This is the rigid front left leg of a small toy dog that shuffles on a table. The whole toy weighs 19.4 g.

Take the point where the foot meets the floor as the datum, x toward the tail. The leg plugs upward into a socket of the body: x 4.7 to 13.1, 3.6 mm thick and centred over the foot, mouth 31.2 mm above the floor, 4.8 mm deep, narrowing by 0.6° a side. The foot itself must be a 3.0 mm round plug, which fits sockets elsewhere in the kit.

A child may push the foot sideways with 5 N, and must be able to pull the leg out with less than 25 N, many times over. It is a dry indoor and garden toy for ages eight and up, so no sharp edges. We need 200,000 a year.

The socket lies behind the foot, so the leg leans forward: it tapers from 10.3 mm wide at the shoulder to 4.9 mm above the foot peg.

A solid leg 4 mm thick would sink and cool slowly in the mould. I make it an ABS channel, open toward the body, with a 1.25 mm face and 1.1 mm walls. A 5 N push on the foot gives 5 × 31.2 = 156 N·mm at the shoulder, where the tab's section modulus is about 6 mm³. That is 26 MPa, roughly 60 % of ABS's yield.

The tab, 4.2 mm high, has the socket's taper and a lead-in. Its thickness is 0.02 mm over the socket's, and one narrow rib on each end is 0.05 mm tight, so the pull should stay moderate although the moulding varies. A slot splits the tab's top; it is 1.6 mm wide and 2.4 mm deep at the outer face. The outer edges are rounded by 1.5 mm.

The ABS shrinks onto the cores of the channel, 2.75 mm deep, and of the slot. Without draft it would scuff or stick as it leaves the mould, so both have 1° a side, widening toward the body, where the slot is 1.7 mm wide. That takes 0.05 mm off the channel walls at their rim, or 0.1 mm beside the slot, and leaves the tab's section modulus at about 6 mm³.

CAD program (CadQuery, mm):

```python
"""Front left leg. The origin is where the foot meets the floor; x runs toward the tail, y up and z outward from the body."""

import math
import cadquery as cq

SIDES = (1, -1)
WALL = 1.1
DRAFT = 1.0
PEG = 3.0  # feet, shaft fittings, sockets and fork bars
RELIEF = 0.05
PLUG_CRUSH = 0.05  # legs, gearbox and tail are unplugged for the next model: each holds with 10 to 20 N
SHAFT_Z = 25.5
CHEST_BOTTOM = 5.7
FOOT_HEIGHT = 3.0
LEG_DEPTH, LEG_R, LEG_FLOOR = 4.0, 1.5, 0.75
FRONT_LEG_TOP, FRONT_LEG_BOTTOM = (4.0, 14.3), (-2.6, 2.3)
FRONT_TAB, FRONT_TAB_HEIGHT = (4.7, 13.1), 4.2
TAB_DEPTH, TAB_TAPER, TAB_GRIP = 3.6, 0.6, 0.02
TAB_SLOT, TAB_SLOT_DEPTH = 1.6, 2.4


def slope(angle):
    return math.tan(math.radians(angle))


top, bottom, tab, height = FRONT_LEG_TOP, FRONT_LEG_BOTTOM, FRONT_TAB, FRONT_TAB_HEIGHT
shoulder = SHAFT_Z + CHEST_BOTTOM
tab_x = sum(tab) / 2


def leg_shank():
    corners = [(bottom[0], FOOT_HEIGHT), (bottom[1], FOOT_HEIGHT), (top[1], shoulder), (top[0], shoulder)]
    return cq.Sketch().polygon(corners + corners[:1]).vertices("<Y").fillet(LEG_R + 0.3).reset()


def leg_tab():
    """It has the taper of its socket, a lead-in, and a crush rib on each narrow side."""
    foot = cq.Plane(origin=(tab_x, shoulder - 0.5, 0), xDir=(1, 0, 0), normal=(0, 1, 0))
    half = (tab[1] - tab[0]) / 2
    part = (
        cq.Workplane(foot)
        .rect(2 * (half - RELIEF), TAB_DEPTH + TAB_GRIP)
        .extrude(height + 0.5, taper=TAB_TAPER)
        .faces(">Y")
        .edges()
        .chamfer(0.35)
    )
    for s in SIDES:
        sections = [
            cq.Sketch().regularPolygon(0.4, 4).moved(cq.Location(cq.Vector(s * (half + PLUG_CRUSH - sunk - 0.4), 0, up)))
            for up, sunk in ((0.2, 0), (height - 0.4, (height - 0.4) * slope(TAB_TAPER)), (height + 0.1, PLUG_CRUSH + 0.2))
        ]
        part = part.union(cq.Workplane(foot).placeSketch(*sections).loft(ruled=True))
    return part


def leg_notch():
    """The front leg's tab is slotted."""
    return (
        cq.Workplane("XY", origin=(0, 0, LEG_DEPTH / 2))
        .center(tab_x, shoulder + height)
        .slot2D(2 * TAB_SLOT_DEPTH, TAB_SLOT, 90)
        .extrude(-LEG_DEPTH, taper=-DRAFT)  # widens like the channel
    )


def leg_channel():
    inset = WALL + 0.5
    outline = (
        leg_shank()
        .push([(tab_x, shoulder + (height - 0.5) / 2)])
        .rect(tab[1] - tab[0], height + 0.5)
        .reset()
        .clean()
    )
    core = (
        cq.Sketch()
        .face(outline.wires().val().offset2D(-inset)[0])
        .push([(tab_x, shoulder + height)])
        .slot(2 * TAB_SLOT_DEPTH - TAB_SLOT, TAB_SLOT + 2 * inset, 90, mode="s")
        .reset()
        .clean()
    )
    rounded = cq.Sketch().face(core.wires().val().offset2D(0.5)[0])  # rounds the corners
    return (
        cq.Workplane("XY", origin=(0, 0, LEG_FLOOR))
        .placeSketch(rounded)
        .extrude(-(LEG_FLOOR + LEG_DEPTH / 2), taper=-DRAFT)  # widens toward the body, where its core leaves
        .faces(">Z")
        .edges()
        .fillet(0.4)
    )


def round_peg(x, d, root, tip):
    """It points down, from root to tip."""
    return (
        cq.Workplane("XZ", origin=(x, root, 0))
        .circle(d / 2)
        .extrude(root - tip)
        .faces("<Y")
        .edges()
        .fillet(0.8)
    )


outer = (
    cq.Workplane("XY")
    .placeSketch(leg_shank())
    .extrude(LEG_DEPTH / 2, taper=DRAFT)
    .faces(">Z")
    .edges("not >Y")
    .fillet(LEG_R)
)
inner = cq.Workplane("XY").placeSketch(leg_shank()).extrude(-LEG_DEPTH / 2, taper=DRAFT)

result = (
    outer.union(inner)
    .union(leg_tab())
    .union(round_peg(0, PEG, FOOT_HEIGHT + 0.9, 0))
    .cut(leg_notch())
    .cut(leg_channel())
)
```
